During a catapult launch the drone's 850 g battery pushes aft with about 49 N, and something has to stop it sliding along its tray. The battery is 138 mm long, 66 mm wide and 42 mm high, with its edges rounded to 3 mm. It lies on a flat plywood tray, with straps holding it down. Measured from the battery's rear end, a plywood frame stands across the tray 14 mm further aft; the frame is solid for 5 mm above the tray and open higher up. The stop may be bonded to both. Yearly need is 200, for dry use inside the fuselage.

The frame is already there to take the thrust, so the stop only has to fill the gap in front of it. A flat block does that in pure compression, and laser-cut birch plywood bonds well to the plywood around it.

Height is the size that matters. The battery's lower edge is rounded to 3 mm, so a 3 mm strip would meet only the curve and the battery could ride up over it. Plywood of 6 mm gives 3 mm of flat contact. Over the 52 mm of straight front edge that is 156 mm², or 0.3 MPa at 49 N.

Fore and aft it measures 13.4 mm, which leaves 0.5 mm in front for the battery and 0.1 mm behind for glue. Its underside adds about 750 mm² of bond to the tray. The corners have a 2 mm radius.

CAD program (build123d, mm):

```python
"""Battery stop. Takes the battery's thrust at the launch.

x points forward from the drone's nose tip: the battery's rear end is at x = -288, the frame's front face at x = -302. The tray's top is z = -3.
"""

from build123d import *

BOND = 0.1  # glue gap of flat joints
PLY = 3
PLY_ROOT = 6
FRAME_X = (-148.3, -303.5, -403.5, -536)
BATTERY, BATTERY_FRONT = (138, 66, 42), -150


def rounded_face(x, y, long, wide, r, angle=0):
    with BuildSketch() as plan:
        with Locations((x, y)):
            RectangleRounded(long, wide, r, rotation=angle)
    return plan.face()


def flat(face, thick, *holes):
    with BuildPart() as plate:
        with BuildSketch():
            add(face)
            for hole in holes:
                add(hole, mode=Mode.SUBTRACT)
        extrude(amount=thick / 2, both=True)
    return plate.part


def opening(x, y, r=5):
    return rounded_face(sum(x) / 2, sum(y) / 2, abs(x[1] - x[0]), abs(y[1] - y[0]), r)


def faces_of(k):
    """Front and rear face of frame k."""
    return FRAME_X[k] + PLY / 2, FRAME_X[k] - PLY / 2


STOP_X = (BATTERY_FRONT - BATTERY[0] - 0.5, faces_of(1)[0] + BOND)

result = flat(opening(STOP_X, (-28, 28), 2), PLY_ROOT)
```
